Inside a welding arm's elbow, a belt pulley must turn the input of a hollow strain wave gear that sits well ahead of it. A 19 mm cable tube runs right through the middle and turns independently.

Measured rearward from the end of the gear's input shaft:
- That shaft is 30 mm across. Two opposite dogs, 6 mm wide and reaching out to radius 19, end at -11.
- Pulley: bore 30, 13 long, inner face at 112; two M4 set screws, 90 degrees apart, bear 7.25 from that face at radius 14.5.
- Ball bearing 6805 (25 x 37 x 7), front face at 127, carried in the rear cover, in a sliding seat that is open toward the front.

Peak torque is 3 N m, reversing, at up to 3,750 rpm. The belt pulls sideways with about 240 N. The shaft must pull out to the rear for service. Quantity: 200 a year.

The cable tube sets the bore: 21 mm leaves 1 mm all round a 19 mm tube. The bearing sets the other limit, so the wall on its seat is 2 mm.

Strength decides little. The belt's 240 N acts 11.5 mm from the bearing's middle. With the socket as the other support, it bends the 30/21 section with about 2,530 N mm, or 1.26 MPa. What can suffer is the drive, which reverses all day. I therefore turn the shaft from heat-treated 42CrMo4 tube, and mill the slot and flats.

The front end is a socket 38 mm across that slips over the gear's shaft, with a 5 mm deep slot for the dogs. It pulls off without a screw. Each dog carries about 3 / (2 × 0.017) = 88 N. I leave 0.4 mm of end play in the socket. The bearing stops the shaft rearward, against the cover; forward, the socket's floor stops it on the gear's shaft once that play is used up. The middle is 34 mm across and gives the pulley its shoulder; the two flats lie on the 30 mm seat behind it. Overall length is 150 mm.

The model, in CadQuery:

```python
"""J4 drive shaft. z runs rearward from the gear unit's flange face; the end of the gear's input shaft, the brief's zero, is at z = 68."""

import cadquery as cq

WAVE_25_SHAFT, WAVE_25_END = 30, 68  # of the hollow input shaft
WAVE_20_SHAFT = 30
DOG_WIDE, DOG_LONG, SOCKET_LONG = 6, 5, 15  # the size 25 input is driven by two dogs
FLAT_DEEP = 0.5
BARREL_BACK = -10
J4_SEAT = -205
GEAR_CASE_FLOOR = -27
PULLEY_LONG = 13
SCREW_TIP = WAVE_20_SHAFT / 2 - FLAT_DEEP  # radius at which the pulley's set screws bear
SCREW_ANGLES = (0, 90)

J4_PULLEY_AT = GEAR_CASE_FLOOR + 2 - J4_SEAT
J4_BEARING_AT, J4_SOCKET_AT, J4_END_PLAY = BARREL_BACK - J4_SEAT, WAVE_25_END - SOCKET_LONG, 0.4

COLLAR_END = WAVE_25_END + 6
PULLEY_END = J4_PULLEY_AT + PULLEY_LONG
SHAFT_END = J4_BEARING_AT + 8
SOCKET_FLOOR = WAVE_25_END + J4_END_PLAY

R_COLLAR, R_BODY, R_PULLEY, R_SHOULDER, R_BEARING = 38 / 2, 34 / 2, (WAVE_20_SHAFT - 0.02) / 2, 28 / 2, 25.01 / 2
R_SOCKET, R_BORE = WAVE_25_SHAFT / 2, 21 / 2
BY = 0.5  # chamfer of the square outside corners

DRIVE_SHAFT = [
    # outside, from the socket end
    (R_COLLAR - BY, J4_SOCKET_AT),
    (R_COLLAR, J4_SOCKET_AT + BY),
    (R_COLLAR, COLLAR_END - BY),
    (R_COLLAR - BY, COLLAR_END),
    (R_BODY, COLLAR_END),
    (R_BODY, J4_PULLEY_AT - BY),
    (R_BODY - BY, J4_PULLEY_AT),
    (R_PULLEY, J4_PULLEY_AT),
    (R_PULLEY, PULLEY_END),
    (R_SHOULDER, PULLEY_END),
    (R_SHOULDER, J4_BEARING_AT - BY),
    (R_SHOULDER - BY, J4_BEARING_AT),
    (R_BEARING, J4_BEARING_AT),
    (R_BEARING, SHAFT_END - BY),
    (R_BEARING - BY, SHAFT_END),
    # inside, back to the socket end
    (R_BORE + BY, SHAFT_END),
    (R_BORE, SHAFT_END - BY),
    (R_BORE, SOCKET_FLOOR + BY),
    (R_BORE + BY, SOCKET_FLOOR),
    (R_SOCKET, SOCKET_FLOOR),
    (R_SOCKET, J4_SOCKET_AT + BY),
    (R_SOCKET + BY, J4_SOCKET_AT),
]

DOG_SLOT = (
    cq.Workplane("XY", origin=(0, 0, J4_SOCKET_AT))
    .box(50, DOG_WIDE + 0.04, DOG_LONG, centered=(True, True, False))
)
SHAFT_FLAT = (
    cq.Workplane("XY", origin=(SCREW_TIP, 0, J4_PULLEY_AT + 7.25))
    .box(1, 18, 7, centered=(False, True, True))
)

result = (
    cq.Workplane("XZ")
    .polyline(DRIVE_SHAFT)
    .close()
    .revolve(360, (0, 0, 0), (0, 1, 0))
    .cut(DOG_SLOT)
)
for a in SCREW_ANGLES:
    result = result.cut(SHAFT_FLAT.rotate((0, 0, 0), (0, 0, 1), a))
```
